Spray and stones from a wheelchair's sprung front wheel have to be kept off the rider's clothes by a guard that moves with the wheel. It is screwed to the flat outer face of the wheel's swing arm by two M5 threads, 34 mm either side of the wheel's axis on a line that rises 12 degrees towards the front; a 22 mm axle shoulder passes between them. Measured outboard from that face, the wheel, 125 mm in radius, fills the space from 13.5 to 80.5 mm, and the guard must stay inside the wheel's outer side. Left and right arms are mirror images, and 4,000 guards are needed a year to stand knocks from kerbs and feet in all weathers.

As the guard rides on the arm, it can sit close to the wheel: the hood leaves about 8 mm round the rolling circle, and its ribs about 6 mm. I choose polypropylene, which bends and recovers when a kerb catches it, with a 3 mm wall. It must be an impact copolymer stabilised against sunlight: plain homopolymer turns brittle near freezing, and any unstabilised grade does so in the sun.

The guard is symmetrical about its own axis, which leans back 12 degrees as the screws do. One moulding then fits both sides, and one mould makes all 4,000.

The hood covers about 70 degrees each way over most of its width and ends 68 mm from the arm's face, inside the wheel's outer side. Seven ribs, 2 mm high, stiffen it from within. Two low bosses set the wall 2 mm off the arm, and a 26 mm hole clears the axle shoulder. An apron carries the wall down round the screws; it also has two 6 mm holes.

The part in CadQuery (millimetres):

```python
"""Front fender. Rides on the swing arm, so that it stays close to the wheel.

The origin lies on the wheel's axis, 2 mm outboard of the arm's face; z runs outboard, x along the line of the screws and y up the guard's own axis.
"""

import math
import cadquery as cq

SIDES = (-1, 1)  # either side of the guard's axis

ORIGIN = (0, 0)
WALL = 3
DRAFT = 1.5
SWING_Y = 214
FENDER_Y = 216
FRONT_FENDER_SCREWS = [(s * 34, 0) for s in SIDES]


def peg(points, d, root, tip):
    """Drafted bosses or core pins, d across at their tips."""
    return cq.Workplane("XY", origin=(0, 0, tip)).pushPoints(points).circle(d / 2).extrude(root - tip, taper=-DRAFT)


FENDER_HOOD = [(0, 0), (108, 0, 60), (134, 16, 24), (138, 70), (138, 120), (0, 120)]  # radius, outboard
FRONT_FENDER_EDGE = [(26, -5), (150, -5), (150, 65), (84, 66, 120), (47, 58, 14), (40, 30, 20)]
FRONT_FENDER_APRON = [(44, -20), (62, 6), (88, 34), (-88, 34), (-62, 6), (-44, -20)]
FRONT_FENDER_HOLES, FRONT_FENDER_RIBS = [(s * 60, 18) for s in SIDES], range(30, 151, 20)


def fender_bowl(wall=0.0):
    """The round body under the hood, with its outline moved in by wall."""
    profile = cq.Workplane("XZ").moveTo(0, wall)
    for before, corner, after in zip(FENDER_HOOD, FENDER_HOOD[1:], FENDER_HOOD[2:]):
        point = cq.Vector(*corner[:2])
        a = (point - cq.Vector(*before[:2])).normalized()
        b = (cq.Vector(*after[:2]) - point).normalized()
        point = point + cq.Vector(-a.y - b.y, a.x + b.x) * (wall / (1 + a.dot(b)))
        if len(corner) > 2:
            reach = (corner[2] - wall) * math.tan(a.getAngle(b) / 2)
            start, end = point - a * reach, point + b * reach
            profile = profile.lineTo(start.x, start.y).tangentArcPoint((end.x, end.y), relative=False)
        else:
            profile = profile.lineTo(point.x, point.y)
    return profile.lineTo(0, FENDER_HOOD[-1][1] - wall).close().revolve(360, (0, 0), (0, 1))


def fender_side(edge):
    """The fender's outline seen from the side, right across the guard."""
    side = cq.Workplane("YZ").polyline([c[:2] for c in edge]).close().extrude(160, both=True)
    for y, z, radius in (c for c in edge if len(c) > 2):
        side = side.edges("|X").edges(cq.selectors.NearestToPointSelector((0, y, z))).fillet(radius)
    return side


rib = (
    cq.Workplane("XY")
    .center(125, 0)
    .rect(30, 1.8)
    .workplane(offset=54)
    .rect(29, 0.8)
    .loft(ruled=True)
)
rib_tops = fender_bowl(WALL + 2)
hollow = fender_bowl(WALL)
for angle in FRONT_FENDER_RIBS:
    hollow = hollow.cut(rib.rotate((0, 0, 0), (0, 0, 1), angle).cut(rib_tops))

apron = (
    cq.Workplane("XY")
    .polyline(FRONT_FENDER_APRON)
    .close()
    .extrude(WALL)
    .edges("|Z and (not >Y)")
    .fillet(20)
)

fender = (
    fender_bowl()
    .intersect(fender_side(FRONT_FENDER_EDGE))
    .cut(hollow)
    .union(apron)
    .union(peg(FRONT_FENDER_SCREWS, 12, 1, SWING_Y - FENDER_Y))
    .cut(peg([ORIGIN], 26, 4, -1))
    .cut(peg(FRONT_FENDER_HOLES, 6, 4, -1))
    .cut(peg(FRONT_FENDER_SCREWS, 5.5, 4, -3))
)

result = fender
```
